A robot's vertical shaft runs through two nuts, and a collar on the shaft lands on one of them at each end of its travel. Each landing needs a cushion that keeps the blow off the turning part.

Take the end face of the nut's standing ring as zero:
- The standing ring is Ø48 with a 1 mm chamfer. On one nut only 6 mm of it is free to hold on to.
- The turning nut inside is Ø39.5 and sticks out up to 6 mm past zero, at up to 3,600 rpm. Nothing may touch it.
- The collars that land are Ø47 and Ø48.
- Shaft and load weigh 7.3 kg and arrive at 1.1 m/s; the motor may push with 385 N as well.
- One of the nuts drives the shaft, 20 mm per turn, and has to stop with it. With its pulleys, belt and motor rotor it has an inertia of about 9 × 10⁻⁵ kg m², reckoned at the nut.
- It must go on without screws.
- 1,600 a year, two per robot.

Shaft and load bring ½ × 7.3 × 1.1² = 4.4 J. The driving nut turns at 346 rad/s, so it and its drive bring ½ × 9 × 10⁻⁵ × 346² = 5.4 J. The motor's push over 4 mm adds 385 × 0.004 = 1.5 J. The blow is about 11 J, still small enough for a plain ring of urethane: over 4 mm the force averages 2.8 kN, or 5.4 MPa on the 521 mm² at the ring's top, and peaks at about twice that. TPU also stretches, so the same piece can hold itself on the nut.

Its lower 5.5 mm is a socket bored to 46.8 mm, 2.5% under the Ø48 ring, and fits the 6 mm that is free. Above it the bore narrows to 40.5 mm. This makes a shoulder that rests on the standing ring and leaves 0.5 mm round the turning nut.

The buffer stands 12 mm past the ring, so at least 6 mm past the turning nut. If it gives about 4 mm under the blow, which is still to be tested with the drive coupled, the collar stays clear of the nut. Squeezed by a third, the wall also swells, and only 0.5 mm is free inside it. The same test must show that the bore stays off the turning nut; if it touches, the bore must be widened there.

The outside is 54 mm round the socket, for a firm grip, and tapers to 48 mm at the top to match the collars. Both buffers come from one mould.

The model, in CadQuery:

```python
"""Lift buffer. z = 0 is the socket's mouth; the end face of the standing ring, the brief's zero, lies at z = 5.5.
It stands at least 6 beyond the end of the turning nut, and is meant to give about 4 under the shaft at full speed."""

import cadquery as cq

LEAD_IN = 0.5
STRETCH = 0.025  # rubber and urethane are stretched or squeezed by this share to grip
NUT_BODY = 48
CUSHION_D, CUSHION_BORE, CUSHION_GRIP, CUSHION_STEP, CUSHION_H = (54, 48), 40.5, 5.5, 5, 12  # the lift's buffers, on the standing rings of both nuts

hole, (wide, narrow) = NUT_BODY * (1 - STRETCH), CUSHION_D

buffer = (
    cq.Workplane("XZ")
    .polyline([
        (hole / 2, 0),
        (wide / 2, 0),
        (wide / 2, CUSHION_GRIP + CUSHION_STEP),
        (narrow / 2, CUSHION_GRIP + CUSHION_STEP + 3),
        (narrow / 2, CUSHION_GRIP + CUSHION_H),
        (CUSHION_BORE / 2, CUSHION_GRIP + CUSHION_H),
        (CUSHION_BORE / 2, CUSHION_GRIP),
        (hole / 2, CUSHION_GRIP),
    ])
    .close()
    .revolve(360, (0, 0, 0), (0, 1, 0))
    .faces("<Z").edges(cq.selectors.RadiusNthSelector(0)).chamfer(LEAD_IN)
    .faces(">Z").edges(cq.selectors.RadiusNthSelector(-1)).chamfer(LEAD_IN)
)

result = buffer
```
